- Closes the front end of a vacuum's fan box so that air leaves only through the exhaust filter at the other end.
- Datum: the underside of the box's floor, on its centreline.
- The box is a channel of 2 mm 5052 aluminium, 190 mm wide outside and open at the front. Its top flanges end 150 mm above the datum.
- A foam seal under a shelf presses on the flanges and on this part's top edge, so they must be level.
- The fan's 8 mm cable leaves forwards, 72 mm left of the centreline and 124 mm up. It must neither chafe nor leak air.
- Sound-absorbing foam is stuck to the inner face.
- Load: the fan's air pressure only. The fan is held elsewhere.
- Room: 240 mm wide.
- 200 a year.

A flat plate is enough here, since the fan isn't mounted on it. I cut it from 2 mm 5052 aluminium to match the channel, so the two weld together without one side melting first.

The plate covers the ends of floor and sides instead of fitting between them. It is 202 mm wide, so 6 mm stands out past each side of the channel. That ledge takes a continuous weld from outside. Along the floor the plate ends flush with the underside, and the weld carries on along that seam from below. This makes the joint airtight and keeps the inside smooth for the foam. The ledge also forgives a channel that was bent slightly wide.

Its height is 150 mm, from the floor's underside to the top of the flanges, so the foam seal meets one level.

The only opening is a 14 mm hole for the cable. It takes a rubber grommet with an 8 mm bore, which closes round the cable and covers the cut edge.

The part in CadQuery (millimetres):

```python
"""Fan front. The brief's datum, the underside of the box's floor on its centreline, lies at x = 0, z = 626 (FAN_FLOOR). The front is towards -y, left is +x, and the plate's outer face is at y = 65."""

import cadquery as cq

MID_Z = 402
TOP_Z = 780
BOX_H = 220
BOX_TOP = MID_Z + BOX_H
FOAM_GAP = 4
FAN_HALF, FAN_BOX_Y, FAN_FLOOR, FAN_ROOF = 95, (65, 231), BOX_TOP + FOAM_GAP, TOP_Z - FOAM_GAP

FAN_GROMMET = (72, FAN_BOX_Y[0], 750)


def fan_wall(y):
    """An end wall of the fan box: it covers floor and sides, and is welded to them all along."""
    return (
        cq.Workplane("XY", origin=(0, y, FAN_FLOOR))
        .box(2 * FAN_HALF + 12, 2, FAN_ROOF - FAN_FLOOR, centered=(True, False, False))
        .edges("|Y")
        .fillet(1)
    )


wall = fan_wall(FAN_BOX_Y[0]).faces("<Y").workplane(origin=FAN_GROMMET).hole(14)

result = wall
```
